In a robot's gear motor the rotor lies at right angles to the output, and this wheel must turn the drive through 90° and slow it by 10 to 3. Heights are from the housing's nominal back: the rotor's pinion (9 teeth, module 0.4, 20°, shifted by 0.3) has its axis at z 12 and reaches from 3.1 to 6.9 mm out from this wheel's axis, the motor's front boss begins 7.07 mm out, and the next gear (30 teeth, module 0.45, 25°, shifted by −0.2) stands 8.775 mm away, from z 14.2 to 16.3. It runs on a fixed 1.2 mm steel pin between posts that end at z 8.4 and 16.45, at up to 2,500 rpm and 0.02 N m, and 450,000 are wanted each year.

Slowing a 9-tooth pinion by 10 to 3 takes 30 teeth. They stand on the upper face of a 1.2 mm plate, from 5.9 to 6.75 mm radius, within the pinion's reach. The plate ends at 6.8 mm, which leaves 0.27 mm to the motor's boss.

The 8.775 mm centre distance fixes the upper gear at 9 teeth of module 0.45. They run from z 13.9 to 16.3 and cover the next gear's full face. At 0.02 N m one tooth carries 20 / 2.03 = 10 N. With a form factor of 0.3, its root sees 10 / (2.1 × 0.45 × 0.3) = 35 MPa, which acetal bears, and acetal runs well on a steel pin. A round hub below backs these teeth and stops 0.3 mm short of the next gear.

The bore is 1.26 mm. All teeth stand in the moving half of the injection mould, and the gate is on the plain back.

The model, in CadQuery:

```python
"""Crown wheel."""

import math
import cadquery as cq

M = 8  # grid unit of the housing, which is three high; not a gear's module
DRAFT = 0.6
SLOPE = math.tan(math.radians(DRAFT))
MOTOR_H = 3 * M
MID_Z = MOTOR_H / 2
FINE = 0.4
MIDDLING = 0.45
PINION = 9
BACKLASH = 0.04
ROOT_FILLET, CROWN_TIP = 0.3, 0.8  # in modules
SHIFT, PRESSURE = 0.2, math.radians(25)  # spur stages: stout teeth, for the stall torque
CROWN_SHIFT, CROWN_PRESSURE = 0.3, math.radians(20)
CROWN_TEETH = 30
CROWN_Z, CROWN_FACE, CROWN_ROOT = 8.4, (5.9, 6.8), MID_Z - FINE * (PINION / 2 + CROWN_SHIFT + 1.15)
WHEEL_Z = 14.2
GEAR_TOP = 16.3
GEAR_BORE = 1.26


def post(at, radius, z0, z1):
    """A round post with this radius at its far end z1."""
    height = abs(z1 - z0)
    return cq.Workplane(
        obj=cq.Solid.makeCone(radius + height * SLOPE, radius, height, cq.Vector(*at, z0), cq.Vector(0, 0, z1 - z0))
    )


def involute(angle):
    return math.tan(angle) - angle


def tip_radius(module, count, shift):
    return module * (count / 2 + shift + (0.9 if count == PINION else 1))


def half_tooth(module, count, shift, pressure, radius):
    """Half the angle that a tooth takes up at this radius."""
    pitch = module * count / 2
    thickness = module * (math.pi / 2 + 2 * shift * math.tan(pressure)) - BACKLASH
    return thickness / 2 / pitch + involute(pressure) - involute(math.acos(min(1, pitch * math.cos(pressure) / radius)))


def teeth(module, count, shift, pressure=PRESSURE):
    """An involute gear's outline with rounded roots, and a tooth on +x."""
    pitch, bend = module * count / 2, ROOT_FILLET * module
    root, tip = pitch - module * (1.25 - shift), tip_radius(module, count, shift)
    start = max(root + bend, pitch * math.cos(pressure))
    middle = (start + tip) / 2

    def point(r, k, side, out=0):
        angle = 2 * math.pi * k / count + side * (half_tooth(module, count, shift, pressure, max(r, start)) + out / r)
        return r * math.cos(angle), r * math.sin(angle)

    outline = cq.Workplane("XY").moveTo(*point(root, 0, -1, bend))
    for k in range(count):
        outline = (
            outline.radiusArc(point(root + bend, k, -1), 1.1 * bend)
            .lineTo(*point(start, k, -1))
            .threePointArc(point(middle, k, -1), point(tip, k, -1))
            .lineTo(*point(tip, k, 1))
            .threePointArc(point(middle, k, 1), point(start, k, 1))
            .lineTo(*point(root + bend, k, 1))
            .radiusArc(point(root, k, 1, bend), 1.1 * bend)
            .lineTo(*point(root, k + 1, -1, bend))
        )
    return outline.close()


def crown_section(radius):
    """A crown tooth where it crosses this radius: the rack that the motor's pinion would cut there."""
    rolling = radius * PINION / CROWN_TEETH
    lean = math.tan(math.acos(FINE * PINION / 2 * math.cos(CROWN_PRESSURE) / rolling))
    width = 2 * rolling * (math.pi / PINION - half_tooth(FINE, PINION, CROWN_SHIFT, CROWN_PRESSURE, rolling)) - 2.5 * BACKLASH
    root, tip = MID_Z - CROWN_ROOT, FINE * (PINION / 2 + CROWN_SHIFT - CROWN_TIP)

    def side(depth):
        return min(max(width / 2 + (depth - rolling) * lean, 0.04), math.pi * radius / CROWN_TEETH - 0.06)

    return cq.Wire.makePolygon(
        [cq.Vector(radius, s * side(depth), MID_Z - depth) for s, depth in ((-1, root), (1, root), (1, tip), (-1, tip))],
        close=True,
    )


tooth = cq.Solid.makeLoft(
    [crown_section(r) for r in (CROWN_FACE[0], sum(CROWN_FACE) / 2, CROWN_FACE[1] - 0.05)], True
)
crown = cq.Workplane("XY").polarArray(0, 0, 360, CROWN_TEETH).eachpoint(lambda loc: tooth.moved(loc))

wheel = (
    cq.Workplane("XY", origin=(0, 0, CROWN_Z))
    .circle(CROWN_FACE[1])
    .extrude(CROWN_ROOT - CROWN_Z)
    .union(crown)
)
# a hub that backs the pinion's teeth
wheel = wheel.union(post((0, 0), tip_radius(MIDDLING, PINION, SHIFT) + 0.05, CROWN_ROOT, WHEEL_Z - 0.3))
wheel = wheel.union(
    teeth(MIDDLING, PINION, SHIFT).extrude(GEAR_TOP - WHEEL_Z + 0.3).translate((0, 0, WHEEL_Z - 0.3))
)
wheel = wheel.cut(cq.Workplane("XY").circle(GEAR_BORE / 2).extrude(MOTOR_H))

result = wheel
```
